- Carries a robot's tool drive from a bevel gear to a spur gear.
- Datum: the bevel pair's apex, with distances along the shaft.
- Bevel gear: 20 bore, from 24.6 to 41.5, held from its front.
- Bearings: two, 20 × 42 × 16, at 42–58 and 122–138. Their housing is open 36 across between them.
- Spur gear: 20 bore, from 138 to 160.
- A cover lies at 162.
- Torque: 96 N m at peak, both ways. Speed: 1,200 rpm.
- Runs in grease.
- Two in each robot, 800 a year.

Bores of 20 at both ends fix the seats, so strength has to come from the steel and the keys. I turn the shaft from 42CrMo4 and grind the seats to 20.012 between centres, for a light press in gears and bearings.

A 26 collar from 58 to 122 keeps the bearings apart, and clears the housing by 5 all round.

Each gear has two opposed keys, 6 × 6 × 16 with square ends. With one key the hub's keyway would see 96,000 / 10 / (2.5 × 16) = 240 MPa; two halve that to 120. They weaken the shaft a little: with both keyseats cut, torsion is 96,000 / 1,285 = 75 MPa. Bending adds more. At their mean radius of 25.8 the bevel gear's teeth push with 96,000 / 25.8 = 3,720 N, 18.2 ahead of the keyseats' inner ends, which gives 3,720 × 18.2 / 499 = 136 MPa. Together that is √(136² + 3 × 75²) = 188 MPa, or some 380 with a notch factor of 2. Quenched and tempered, 42CrMo4 bears about 450 in rotating bending, so the shaft holds, and I order it in that state.

An M6 thread in the front end takes a screw and washer that hold the bevel gear. The shaft ends at 161, just past the spur gear and 1 short of the cover.

The model, in OpenSCAD:

```openscad
// Cross shaft.

$fn = 96;
eps = 0.01;

SNUG = 0.012;
EDGE = 0.5;  // the chamfer of the shaft's edges

// A DIN 6885 parallel key, and how deep it sits in its shaft
KEY_WIDTH = 6;
KEY_HEIGHT = 6;
KEY_LENGTH = 16;
KEY_SUNK = 3.5;

// A straight bevel gear of a 1:1 pair, with its cone's apex at z = 0
MITRE_MODULE = 4;
MITRE_TEETH = 15;
MITRE_WIDTH = 12;
MITRE_PITCH = MITRE_MODULE * MITRE_TEETH / 2;
// The z of the face inside the teeth's small ends.
MITRE_FRONT = (MITRE_PITCH + 1.5 * MITRE_MODULE / sqrt(2)) * (1 - MITRE_WIDTH / (MITRE_PITCH * sqrt(2)));

BEVEL_WASHER = 3;  // thickness

START = 25;
SEAT = 20;  // nominal diameter under the gears
COLLAR = 26;
COLLAR_START = 58;
COLLAR_END = 122;
END = 161;
CROSS_KEYS = [33, 149];

SCREW_SIZE = 6;
SCREW_PITCH = 1;
SCREW_LENGTH = 16;
SCREW_GRIP = START - MITRE_FRONT + BEVEL_WASHER;
THREAD_DEPTH = SCREW_LENGTH - SCREW_GRIP + 2 * SCREW_PITCH;


// The turned shaft, with every outer corner chamfered.
module turned() {
    r = (SEAT + SNUG) / 2;
    collar = COLLAR / 2;
    rotate_extrude()
        polygon([
            [0, START],
            [r - EDGE, START],
            [r, START + EDGE],
            [r, COLLAR_START],
            [collar - EDGE, COLLAR_START],
            [collar, COLLAR_START + EDGE],
            [collar, COLLAR_END - EDGE],
            [collar - EDGE, COLLAR_END],
            [r, COLLAR_END],
            [r, END - EDGE],
            [r - EDGE, END],
            [0, END]
        ]);
}

// The round-ended pocket that an end mill cuts for a square-ended key.
module key_seat() {
    translate([SEAT / 2 - KEY_SUNK, 0, 0])
        rotate([0, 90, 0])
            hull()
                for (x = [-KEY_LENGTH / 2, KEY_LENGTH / 2])
                    translate([x, 0, 0])
                        cylinder(d = KEY_WIDTH, h = KEY_HEIGHT);
}

// A thread is plain, with its core hole and the drill's point beyond it.
module tapped_hole() {
    r = SCREW_SIZE / 2;
    core = r - SCREW_PITCH / 2;
    deep = THREAD_DEPTH + 2 * SCREW_PITCH;
    rotate_extrude()
        polygon([
            [0, -eps],
            [r, -eps],
            [r, THREAD_DEPTH],
            [core, THREAD_DEPTH],
            [core, deep],
            [0, deep + 0.6 * core]
        ]);
}

difference() {
    turned();
    for (z = CROSS_KEYS, side = [0, 180])
        translate([0, 0, z])
            rotate([0, 0, side])
                key_seat();
    translate([0, 0, START])
        tapped_hole();
}
```
